Each bogie of an overhead rail vehicle has a box housing with an open mouth at its inner end. A rectifier board at 280 V DC hangs under its deck, with bare solder joints on the side facing the deck. Please design the barrier that keeps a 12 mm test finger out of the space between deck and board.

Datum: the deck's underside, in the middle of the mouth's edge; x runs into the housing, z down.
- Deck: 6 thick, M3 threads right through at x 22, y ±22.
- Side walls: inner faces at y ±50.
- Board: its back is at z 16, its near edge at x 2. Signal circuits lie at this edge, live ones further in.
- Board posts: hexagons 5.5 across flats at x 7, y ±43.5, from deck to board.

The barrier goes in before the board. It carries no load beyond a finger's push, in clean room air at 23 °C. We build 800 housings a year.

The finger must be stopped between deck and board, close to bare joints at 280 V. A metal edge there could bridge them, so the barrier is polycarbonate, in a V0 grade because it sits beside a power circuit. It is cut from 2 mm sheet and bent once, which needs no mould for 800 a year.

The upright leg is 99 mm wide and reaches 15 mm down. That leaves 0.5 mm at each side wall and 1 mm over the board, far too little for a 12 mm finger, yet the barrier never presses on the board or jams between the walls.

The leg's outer face stands 11 mm inside the mouth. The board posts' corners reach to 10.2 mm, so the leg passes behind them in one straight piece and needs no notches. The foot points inward and lies flat on the deck, with two 3.4 mm holes over the M3 threads. The bend has an inner radius of 2 mm, equal to the sheet's thickness.

CAD program (FreeCAD, mm):

```python
"""Back barrier. Shuts the gap between deck and rectifier board; origin in the middle of the deck's underside, 66 mm inside the mouth's edge, with x into the housing and z up"""

import math
import FreeCAD as App
import Part
from FreeCAD import Vector

CLEAR = {2: 2.2, 3: 3.4, 4: 4.5, 5: 5.5, 6: 6.6, 8: 9}
HOUSING_HALF_W = 50
PICKUP_BOARD_DROP = 16
BARRIER_HALF_W = HOUSING_HALF_W - 0.5
BACK_BARRIER_X, BACK_BARRIER_HOLE = -54, (-44, 22)
GUARD_T = 2


t, (x, y) = GUARD_T, BACK_BARRIER_HOLE
front, back, bottom = x + 5, BACK_BARRIER_X - t / 2, 1 - PICKUP_BOARD_DROP
bend_x, bend_z = back + 2 * t, -2 * t  # axis of the bend, inner radius t


def point(px, pz):
    """A point of the section, on the barrier's -y end."""
    return Vector(px, -BARRIER_HALF_W, pz)


def bend_middle(r):
    """The middle of the bend's arc with radius r."""
    return point(bend_x - r * math.sqrt(0.5), bend_z + r * math.sqrt(0.5))


section = Part.Wire([
    Part.LineSegment(point(front, 0), point(bend_x, 0)).toShape(),
    Part.Arc(point(bend_x, 0), bend_middle(2 * t), point(back, bend_z)).toShape(),
    Part.LineSegment(point(back, bend_z), point(back, bottom)).toShape(),
    Part.LineSegment(point(back, bottom), point(back + t, bottom)).toShape(),
    Part.LineSegment(point(back + t, bottom), point(back + t, bend_z)).toShape(),
    Part.Arc(point(back + t, bend_z), bend_middle(t), point(bend_x, -t)).toShape(),
    Part.LineSegment(point(bend_x, -t), point(front, -t)).toShape(),
    Part.LineSegment(point(front, -t), point(front, 0)).toShape(),
])
part = Part.Face(section).extrude(Vector(0, 2 * BARRIER_HALF_W, 0))

for hole_y in (-y, y):
    part = part.cut(Part.makeCylinder(CLEAR[3] / 2, t + 2, Vector(x, hole_y, -t - 1)))

result = part
Part.show(result)
```
